- One of six legs of a toy bee that rolls on wheels; it only swings, 6 degrees each way at 3.2 Hz.
- Datum: hip axis r = 0, floor z = 0.
- Hip: a 5.0 mm post from a shoulder at z = 13.6 up to 19.5, and a 5.15 mm pin from a deck at z = 32 down to 27. The deck reaches r = 7.
- Drive: a 3.5 mm pin, 11.3 to 12.5 mm inboard of the axis, with 4.1 N at most. Its bar lies below z = 16.8 or above z = 23.2.
- Stops: pads up to z = 14, from r = 2 to 13.5. At 8 degrees their faces lie 4.75 mm from the leg's centreline.
- With both on their stops, neighbouring legs' centrelines are 15 mm apart at r = 46 and 13.7 at r = 122.
- Toe: beyond r = 110, within r = 140, and clear of floor joints 1 mm high.
- A child pushes the toe with 5 N.
- 600,000 a year, for both sides of the body.

At 600,000 a year one mould should serve all six places. The leg is therefore symmetrical about its own middle plane, and knee and ankle are only shaped as joints.

The hub runs from z = 13.7 to 31.7, which leaves 0.4 mm between shoulder and deck. Its bore is 5.2 mm in the middle and widens to both ends for the core pins. Inboard, an arm 5.6 mm high has a 3.75 mm slot that takes the drive pin from below or above.

Under the hip a boss 9.6 mm wide meets the stop pads. 5 N at r = 122 puts 5 x 122 / 10.4 = 59 N there, so a rib joins the boss's cheeks.

The knee, 12 mm wide, is the widest place, and still leaves 3 mm to the next leg. The ankle stays 2.8 mm off the floor, which allows for play in the hip. The toe ends at r = 122.5.

ABS is stiff enough. The leg is cored from below to walls of about 1.5 mm, and the parting follows its widest line. Some places stay thicker: the knee's cheeks are 2.7 mm, the ankle's 3 mm, the hub's side toward the leg 3.6 mm, and the toe's tip is solid, about 4 mm. ABS can be moulded so, but these places set the cooling time, and sinks can show there.

The part in FreeCAD (millimetres):

```python
"""Leg. Along x from the hip's axis; z = 0 is the floor."""

import math

import FreeCAD as App
import Part
from FreeCAD import Vector

WALL = 1.5
RIB_DRAFT = 0.6
GROOVE_D = 0.35
LEG = [(2, 30, 14.4, 3.2, 20, 0.8), (7, 30.4, 14, 5, 20, 0.8), (13, 33, 14.6, 5, 23, 0.8), (15.5, 34.2, 19.5, 5, 25.5, 0.8), (37.5, 43.6, 29.5, 5, 38.5, 0.8),
       (40, 43.6, 28.2, 5, 38.5, 0.8), (47, 44, 28.2, 5, 38.5, 1.2), (52, 43.2, 28, 4.9, 38.5, 1.8), (55, 42.6, 23.2, 4.9, 38.5, 2.2), (56.5, 41.9, 22.7, 4.3, 37.5, 2.2),
       (59, 40.1, 21.6, 4.3, 35.5, 2.2), (62, 37.9, 18.8, 4.2, 33.3, 2.2), (66, 35, 16, 4.1, 30.4, 2.1), (72, 30.7, 13.7, 4, 26, 2), (79, 26.4, 12.4, 3.9, 19.3, 1.9),
       (85, 22.8, 10.4, 3.8, 13.5, 1.8), (89.3, 20.2, 7.5, 3.9, 8, 1.8), (98, 13.9, 3.8, 4.2, 8, 1.8), (99.5, 13.4, 3.8, 5.1, 8, 0.7), (119.5, 9.5, 5.8, 4.3, 8, 0.6)]
KNEE, KNEE_R, KNEE_W = (46.5, 38.5), 8.3, 12.0
ANKLE, ANKLE_R, ANKLE_W = (94.8, 8), 5.2, 11.0  # 2.8 above the floor, of which the hip's play takes 1.3
TOE = [(106, 11.9, 7), (109, 12.5, 6.5), (122.5, 10.3, 6.4)]  # r, top, underside
TOE_W, SHIN_PANEL, SHIN_PANEL_W = 4.6, (56.5, 98), 2.4
HIP_BOSS, HIP_BOSS_R, HIP_BOSS_W = (11.7, 14.1), 4.5, 9.6
HUB_D = 8.2
HUB_Z = (13.7, 31.7)
HIP_BORE = 5.2
ARM_SPAN, ARM_W, ARM_H, ARM_SLOT = (6.4, 13), 7.8, 5.6, 3.75  # the slotted arm inside the hip
BAR_Z = 20.0


def both_sides(half):
    """A full outline from its +x half."""
    return half + [(-x, y) for x, y in reversed(half) if x]


def ring_of(points):
    """A closed polygon through 3D points."""
    return Part.makePolygon([Vector(*p) for p in points + points[:1]])


def block(xs, ys, zs, draft):
    """A rectangle extruded from one level to another; it narrows toward the tip by the draft."""
    lean = abs(zs[1] - zs[0]) * math.tan(math.radians(draft))
    rings = []
    for z, d in ((zs[0], 0), (zs[1], lean)):
        x0, x1, y0, y1 = xs[0] + d, xs[1] - d, ys[0] + d, ys[1] - d
        rings.append(ring_of([(x0, y0, z), (x1, y0, z), (x1, y1, z), (x0, y1, z)]))
    return Part.makeLoft(rings, True, True)


def turned(profile, base=Vector(0, 0, 0), axis=Vector(0, 0, 1)):
    """A profile of (radius, height) revolved about an axis through the base point."""
    face = Part.Face(ring_of([(r, 0, z) for r, z in profile]))
    solid = face.revolve(Vector(0, 0, 0), Vector(0, 0, 1), 360)
    placement = App.Placement(base, App.Rotation(Vector(0, 0, 1), axis))
    return solid.transformed(placement.toMatrix())


def slot_ring(x0, x1, radius, z):
    """A slot's outline, with its end centres at x0 and x1."""
    a, b = Vector(x0, -radius, z), Vector(x1, -radius, z)
    c, d = Vector(x1, radius, z), Vector(x0, radius, z)
    return Part.Wire([
        Part.LineSegment(a, b).toShape(),
        Part.Arc(b, Vector(x1 + radius, 0, z), c).toShape(),
        Part.LineSegment(c, d).toShape(),
        Part.Arc(d, Vector(x0 - radius, 0, z), a).toShape(),
    ])


def leg_section(r, top, under, half, widest, edge):
    shoulder = max(top - edge, widest + 0.3)
    side = [(half - 0.025 * (widest - under) - 0.02, under), (half, widest), (half - 0.025 * (shoulder - widest), shoulder), (half - edge - 0.025 * (shoulder - widest), top)]
    return ring_of([(r, y, z) for y, z in both_sides(side)])


leg = Part.makeLoft([leg_section(*row) for row in LEG], True, True)
for (r, z), radius, width in ((KNEE, KNEE_R, KNEE_W), (ANKLE, ANKLE_R, ANKLE_W)):
    w = width / 2
    leg = leg.fuse(turned([(0, -w), (radius - 1.6, 0.35 - w), (radius, 1.6 - w), (radius, w - 1.6), (radius - 1.6, w - 0.35), (0, w)], Vector(r, 0, z), Vector(0, 1, 0)))
leg = leg.fuse(Part.makeLoft([leg_section(r, top, under, TOE_W / 2, ANKLE[1], 0.4) for r, top, under in TOE], True, True))

# Round boss under the hip, pointed panel on the shin
(r, z), w = HIP_BOSS, HIP_BOSS_W / 2
rounded = Part.makeCylinder(HIP_BOSS_R, 12, Vector(r, -6, z), Vector(0, 1, 0)).fuse(Part.makeBox(20, 12, 22 - z, Vector(0, -6, z)))
leg = leg.fuse(block((r - HIP_BOSS_R, r + HIP_BOSS_R), (-w, w), (21, 9), RIB_DRAFT).common(rounded))
shin = [(row[0], row[1], 0.15 if row[0] in SHIN_PANEL else SHIN_PANEL_W / 2) for row in LEG if SHIN_PANEL[0] <= row[0] <= SHIN_PANEL[1]]
leg = leg.cut(Part.makeLoft([ring_of([(r, y, z) for y, z in both_sides([(half, top - GROOVE_D), (half + 0.1, top + 0.5)])]) for r, top, half in shin], True, True))

# Ribs under the thigh, and the rivet on it
leg = leg.fuse([block((r, r + 1.1), (-4.4, 4.4), (23 + (r - 15.5) * 0.45, 18.9 + (r - 15.5) * 0.45), 2) for r in (17.5, 20, 22.5, 25, 27.5)])
leg = leg.fuse(Part.makeCone(1.1 + 1.9 * math.tan(math.radians(10)), 1.1, 1.9, Vector(34, 0, 41)))

# Cored from below
rows = [(6.5, *LEG[1][1:]), *LEG[2:-1], (117.5, 9.9, 5.5, 4.3, 8, 0.6)]
core = []
for k, (r, top, under, half, _, _) in enumerate(rows):
    lean = 1.0 * ((k == len(rows) - 1) - (k == 0))
    side = [(half - 1.5, under - (12 if r < 16 else 5)), (half - 1.55 - 0.015 * (top - under), top - 2)]
    core.append(ring_of([(r + lean * (z < top - 5), y, z) for y, z in both_sides(side)]))
leg = leg.cut(Part.makeLoft(core, True, True))
leg = leg.cut(block((KNEE[0] - 3.7, KNEE[0] + 3.7), (-3, 3), (KNEE[1], KNEE[1] + 6), 3))

# A rib between the boss's cheeks, which meet the stops; hub and slotted arm
leg = leg.fuse(block((HIP_BOSS[0] - WALL / 2, HIP_BOSS[0] + WALL / 2), (-4, 4), (31, 10.5), RIB_DRAFT))
leg = leg.fuse([
    Part.makeCone(HUB_D / 2, HUB_D / 2 - 0.1, BAR_Z - HUB_Z[0], Vector(0, 0, BAR_Z), Vector(0, 0, -1)),
    Part.makeCone(HUB_D / 2, HUB_D / 2 - 0.15, HUB_Z[1] - BAR_Z, Vector(0, 0, BAR_Z)),
])
near, far = ARM_SPAN
lean = ARM_H / 2 * math.tan(math.radians(RIB_DRAFT))
levels = [(BAR_Z - ARM_H / 2, lean), (BAR_Z, 0), (BAR_Z + ARM_H / 2, lean)]
arm = Part.makeLoft([slot_ring(-far, -1, ARM_W / 2 - d, z) for z, d in levels], True, True)
arm = arm.cut(Part.makeLoft([slot_ring(-far, -near, ARM_SLOT / 2 + d, z) for z, d in levels], True, True))
leg = leg.fuse(arm)
leg = leg.cut(turned([(0, 13), (HIP_BORE / 2 + 0.7, 13), (HIP_BORE / 2 + 0.06, 14.1), (HIP_BORE / 2, BAR_Z), (HIP_BORE / 2 + 0.12, 31.3), (HIP_BORE / 2 + 0.7, 32.4), (0, 32.4)]))

result = leg.removeSplitter()
Part.show(result)
```
